- Holds the drive electronics under a deck hatch in a narrow hull. About 1.5 kg in all.
- Datum: hatch centre; x aft, y to starboard, mm.
- Two ledges run fore and aft, 8 mm wide, with inner edges about 155 from the centreline. The tray is bedded on them in elastic glue.
- Units held by M4 screws from above through 3 mm ears: motor controller at (−54, −64) and (84, −64); contactor at (−49, 10) and (9, 10); fuse holder at (−59, 66) and (9, 66); converter at (34, 122) and (106, 122).
- A steering box centred at (92, 37) has M4 threads in its floor, 116 × 96 apart.
- A bilge pump below, reaching aft to x = −98, must be lifted out past the tray. So must its float switch, which lies behind it from x = −96 to −70, with its screws at x = −83.
- Damp, salty air. Eight a year.

The units are light, so the screws set the thickness. In 5 mm plate an M4 thread has 1.25 diameters, and the tray needs no nuts that nobody could reach from the hatch. The steering box is fastened from below, so its four holes are plain 4.5 mm. Nobody could reach those screws from the hatch either, so the box goes on before the tray is bedded.

The plate runs from x = −75 to 170, which leaves the pump's way up open. It covers the last 5 mm of the float switch but not its screws, so the switch comes out after the pump, forward and then up. The plate is 324 mm wide forward and 320 mm aft, following the hull, and lands on about 6 mm of each ledge. The elastic bed takes up the hull's movement.

Four openings lie clear of the screws: one under the controller, one under the steering box, and a slot near each side. They take 0.27 kg out of a blank of 1.06 kg.

All of it is flat, so 5052 sheet is laser-cut, tapped in a jig and anodised.

The part in CadQuery (millimetres):

```python
"""Drive tray."""

import math
import cadquery as cq

SIDES = (-1, 1)  # port, starboard
GLUE_LINE = 2
CLEARANCE = {3: 3.4, 4: 4.5, 5: 5.5, 6: 6.6, 8: 9, 10: 11}  # ISO 273
STATIONS = (0, 1000, 2000, 3000, 4000)
BREADTH = (28, 136, 170, 161, 80)  # the hull's half breadth at each station, where shell and deck meet
SKIN, DRAFT = 6, 3
INWALE_T = 25
HATCH_X = (1930, 2425)
TRAY_X = (-75, 170)
TRAY_T = 5
TRAY_UNITS = {"Pod controller": (15, -64, (150, 85, 40)), "Drive contactor": (-20, 10, (70, 45, 60)), "Battery fuse": (-25, 66, (80, 50, 34)),
              "Pump converter": (70, 122, (84, 40, 22))}  # x, y, size
UNIT_EAR = 6
STEERING_BOX_AT = (92, 37)
STEERING_BOX_SCREWS = [(a * 58, b * 48) for a in SIDES for b in SIDES]


def symmetric(half):
    """An outline from the points of its starboard half."""
    return [*half, *((x, -y) for x, y in reversed(half))]


def faired(x, offsets):
    """The fair curve through the offsets at the stations."""
    return sum(v * math.prod((x - b) / (a - b) for b in STATIONS if b != a) for a, v in zip(STATIONS, offsets))


def half_breadth(x, wall=0, z=0):
    return faired(x, BREADTH) - wall / math.cos(math.radians(DRAFT)) - z * math.tan(math.radians(DRAFT))


def inwale_line(x, inset=0):
    """Half the breadth over the inwales, less an inset."""
    return half_breadth(x, SKIN + GLUE_LINE + inset, INWALE_T / 4)


def ears(units):
    """The two screws of each electrical unit."""
    return [(x + s * (size[0] / 2 - UNIT_EAR), y) for x, y, size in units.values() for s in SIDES]


def on_inwales(xs, origin=0):
    """The outline of a plate that lies on both inwales."""
    return symmetric([(x, round(inwale_line(origin + x, 1.5))) for x in xs])


def window(at, length, width):
    """A cutter with rounded corners, as thick as the tray."""
    return cq.Workplane("XY", origin=(*at, 0)).rect(length, width).extrude(TRAY_T).edges("|Z").fillet(15)


steering_screws = (
    cq.Workplane("XY", origin=(*STEERING_BOX_AT, 0))
    .pushPoints(STEERING_BOX_SCREWS)
    .circle(CLEARANCE[4] / 2)
    .extrude(TRAY_T)
)

tray = (
    cq.Workplane("XY")
    .polyline(on_inwales(TRAY_X, HATCH_X[1]))
    .close()
    .extrude(TRAY_T)
    .edges("|Z")
    .fillet(10)
    .pushPoints(ears(TRAY_UNITS))
    .circle(4 / 2)
    .cutBlind(TRAY_T)
    .cut(steering_screws)
    .cut(window(STEERING_BOX_AT, 90, 70))
    .pushPoints([(sum(TRAY_X) / 2, -126)])
    .slot2D(TRAY_X[1] - TRAY_X[0] - 50, 30)
    .cutBlind(TRAY_T)
    .pushPoints([(-18, 122)])
    .slot2D(76, 38)
    .cutBlind(TRAY_T)
    .cut(window(TRAY_UNITS["Pod controller"][:2], 104, 56))
)

result = tray
```
